Folded clothes and small things, up to 10 kg, lie on this panel in a wardrobe drawer.

- Measure back from the inner face of the drawer's front and sideways from the centreline.
- The drawer's sides are 240.25 mm out and 450 mm long. Each has a groove 6.8 mm high and 6 deep along its whole length.
- The front has a groove of the same section, 500.5 mm long, with round ends of 3.4 mm radius.
- The panel slides in from behind.
- The drawer's back, 16 mm thick, then stands on it, centred at 432 mm. It takes 3 mm screws from below, at the centreline and 150 mm either side.
- No screw head may hang below the panel.
- It has to come out again when the drawer is taken apart.
- 3,000 are made each year.

The grooves leave little to choose except the fit. A 6 mm sheet has 0.8 mm of play in a 6.8 mm groove, enough to slide in by hand over its whole length. It enters each groove by 5 mm and leaves 1 mm free at the bottom, so a sheet sawn slightly large doesn't force the drawer apart. That makes it 490.5 x 455 mm. The square corners stay clear of the front groove's round ends.

MDF is enough here. Taken as a strip that rests on the sides alone, 100 N gives 100 x 480.5/8 = 6,000 N·mm over a section of 2,730 mm³, or 2.2 MPa. The front groove and the back's screws relieve it further.

The sheet is sawn as a plain rectangle, with three holes of 3.4 mm, countersunk from below so that the heads are flush. They tie it to the back, and a square sheet then keeps the drawer square.

CAD program (OpenSCAD, mm):

```openscad
// Drawer base.

$fn = 96;

WIDTH = 620;
T = 16;  // board, bought faced with white melamine
INNER = WIDTH - 2 * T;
RUNNER_L = 450;
RUNNER_GAP = 12.5;
SPACER_T = 25;
DRAWER_PLAY = 0.25;  // a side, on top of the runners' gap
DRAWER_W = INNER - 2 * (SPACER_T + RUNNER_GAP + DRAWER_PLAY);
DRAWER_BACK = RUNNER_L - 18;  // mid-plane
BASE_T = 6;
BASE_LAP = 5;
BASE_SCREWS = [-150, 0, 150];  // up into the drawer's back; they hold the drawer square

eps = 0.01;

// Through hole up from z = 0, with a 90 degree countersink at the bottom
module csk_hole(d, csk_d, h) {
    translate([0, 0, -eps]) {
        cylinder(h = h + 2 * eps, d = d);
        cylinder(h = csk_d / 2 + eps, r1 = csk_d / 2 + eps, r2 = 0);
    }
}

module sheet() {
    width = DRAWER_W - 2 * T + 2 * BASE_LAP;
    difference() {
        translate([-width / 2, -BASE_LAP, 0])
            cube([width, RUNNER_L + BASE_LAP, BASE_T]);
        for (x = BASE_SCREWS)
            translate([x, DRAWER_BACK, 0])
                csk_hole(3.4, 6, BASE_T);
    }
}

sheet();
```
